- A robot's turret turns on a round base. This part marks the turret's heading, so that a fitter can see roughly where the first axis stands.
- Datum: the line through two M3 threaded holes in a flat, upright face of the turret, 20 mm apart and 7 mm deep.
- The turret's lower edge lies 5 mm below this line, and the base's rim starts 9 mm below it.
- The base's wall lies about 9 mm behind the mounting face. The mark must lap the rim without touching it at any heading.
- No load but knocks from hands and tools; spatter and dust.
- 1,200 a year.

A small flat plate on the turret's face can do the job, with its lower end hanging past the joint. It reaches 11 mm below the screws, so it laps the base's rim by 2 mm. As it stays in the plane of the mounting face, the 9 mm of air to the base's wall remains at every heading, and no bend is needed.

By itself the plate has nothing to point at, since the base's wall is plain all round. The base's designer is therefore asked for a white stripe, 36 mm wide and 20 mm high, painted on the dark wall straight below the plate while the first axis is pinned at zero. The plate is just as wide, so at zero the sides of the two line up, and at any other heading the stripe shows which way the turret has turned from it.

The plate is 36 x 16 mm, with 8 mm beyond each screw at the sides and 5 mm above. It is 3 mm mild steel, which stands up to knocks and leaves an M3 x 8 screw 5 mm of thread. The two holes are 3.4 mm, for clearance.

Outline and holes are laser-cut together with 3 mm corners. Tumbling takes off the sharp edges, and zinc plating keeps rust away.

The model, in CadQuery:

```python
"""Index plate, with its back on z = 0 and y upward. Heights count from the base's underside, so the line through the screws is at y = 181."""

import cadquery as cq

CLEAR = 3.4
SHEET = 3
INDEX_PLATE = (-28, 8, 170, 186, 3)
INDEX_SCREWS = [(-20, 181), (0, 181)]

u0, u1, v0, v1, r = INDEX_PLATE

index = (
    cq.Workplane("XY")
    .center((u0 + u1) / 2, (v0 + v1) / 2)
    .rect(u1 - u0, v1 - v0)
    .extrude(SHEET)
    .edges("|Z")
    .fillet(r)
    .faces(">Z")
    .workplane(origin=(0, 0, SHEET))
    .pushPoints(INDEX_SCREWS)
    .hole(CLEAR)
)

result = index
```
